On a fixed 11.98 mm axle, this part keeps a track wheel at its distance from a robot's body. One end bears on a flat steel plate with a 13.2 mm hole, the other on the inner ring of a sealed 6001 bearing, 12 mm inside and 17.1 mm outside; the two faces are 21.3 mm apart. The bearing's seal and outer ring turn and must not be touched, and at the driven wheels a turning hub with a 29 mm mouth surrounds the part. It doesn't rotate. Skidding turns push the wheel sideways with up to 220 N. Wet grit gets in. Each robot has four, so 240 a year.

This is a plain sleeve, turned and parted from 6061 aluminium bar. Its length, 21.3 mm, sets where the wheel runs, so both faces are cut square.

The outside diameter is the real choice. It must stay below the inner ring's 17.1 mm to keep off the seal, and be large enough to bear on the plate round its 13.2 mm hole. At 16 mm it clears the seal by 0.5 mm all round and has 1.4 mm of width on the plate, less the edge break. Inside the hub's 29 mm mouth it leaves 6.5 mm all round.

The bore is 12.2 mm, an easy slide on the axle even with some dirt. The wall is 1.9 mm. The smallest area is where it bears on the plate, about 49 mm², so 220 N gives under 5 MPa, and steel would add only weight. All edges are broken by 0.3 mm so that no burr tilts the bearing's ring.

The model, in build123d:

```python
"""Axle spacer."""

from build123d import *

WIDTH = 419
BELT_W = 70
DISC_T, CONE_T = 19, 12.7
BEARING_W = 8
EDGE_BREAK = 0.3
SLEEVE_D, SLEEVE_BORE = 16, 12.2
PLATE_T = 5
HULL_W = 252
TRACK_X = (WIDTH - BELT_W) / 2
CONE_FACE = DISC_T / 2 + CONE_T
BEARING_Z = CONE_FACE - BEARING_W  # a bearing's inner face, from the middle of the wheel
WALL_OUT = HULL_W / 2
SPACER_L = TRACK_X - BEARING_Z - BEARING_W - WALL_OUT - PLATE_T
UP = (Align.CENTER, Align.CENTER, Align.MIN)

with BuildPart() as spacer:
    Cylinder(SLEEVE_D / 2, SPACER_L, align=UP)
    Hole(SLEEVE_BORE / 2)
    chamfer(spacer.edges().filter_by(GeomType.CIRCLE), EDGE_BREAK)

result = spacer.part
```
